Small roller for the front caster of a robot vacuum on hard floors. It turns on a fixed 2 mm steel pin whose axis is 7 mm above the floor. The acetal fork's cheeks are 8.7 mm apart at the pin, and its underside is 8.2 mm above the pin's axis. The fork also swivels, so the roller gets twisted on the spot whenever the cleaner changes direction, and it mustn't scuff the floor. Top speed is 0.18 m/s, about 250 rpm. The usual load is a few newtons, and 56 N when somebody leans on the front. No one will ever oil it. 100,000 a year.

No oil and a steel pin point to PA6, which runs dry on steel and stands grit. The bore is 2.2 mm over the 8 mm width, less a 0.3 mm lead-in at one end, so even 56 N gives only 56 / (2 x 7.7) = 3.6 MPa.

The tread is 14 mm across in the middle and falls away by 0.4 mm toward rounded edges. It touches the floor on a narrow patch, so it twists easily and no edge scrapes.

The hub stands 0.3 mm proud of the rim on each side. If the roller drifts against a cheek, only the small hub rubs, where the drag has little lever.

A solid roller would sink and go out of round as it cools. So hub and rim are joined by a 1.6 mm web, and the rim is 1.4 to 1.8 mm thick. The gate is on the hub, which keeps its mark off the tread. The mould's parting line can't be kept off it: the tread is widest in the middle, so the mould parts there, just where the roller touches the floor. Flash on that line could scratch the floor, so the rollers must be tumbled until none can be felt.

The model, in CadQuery:

```python
"""Caster roller. The pin's axis is drawn upright, along z; z = 0 is the middle of the roller's width, not the floor."""

import cadquery as cq

ROLLER_R = 7
ROLLER_W = 8

half = ROLLER_W / 2
side = [(2.3, half), (2.4, 0.8), (ROLLER_R - 1.9, 0.8), (ROLLER_R - 1.8, half - 0.3), (ROLLER_R - 0.4, half - 0.3)]
roller = (
    cq.Workplane("XZ")
    .polyline([(0, half), *side, (ROLLER_R, 0), *[(r, -z) for r, z in side[::-1]], (0, -half)])
    .close()
    .revolve(360, (0, 0, 0), (0, 1, 0))
)

# rounded shoulders of the tread
roller = roller.edges("%CIRCLE").edges(cq.selectors.RadiusNthSelector(-2)).fillet(0.6)

# pin bore, with a lead-in at the top
roller = roller.faces(">Z").workplane(origin=(0, 0, half)).hole(2.2)
roller = roller.faces(">Z").edges(cq.selectors.RadiusNthSelector(0)).chamfer(0.3)

result = roller
```
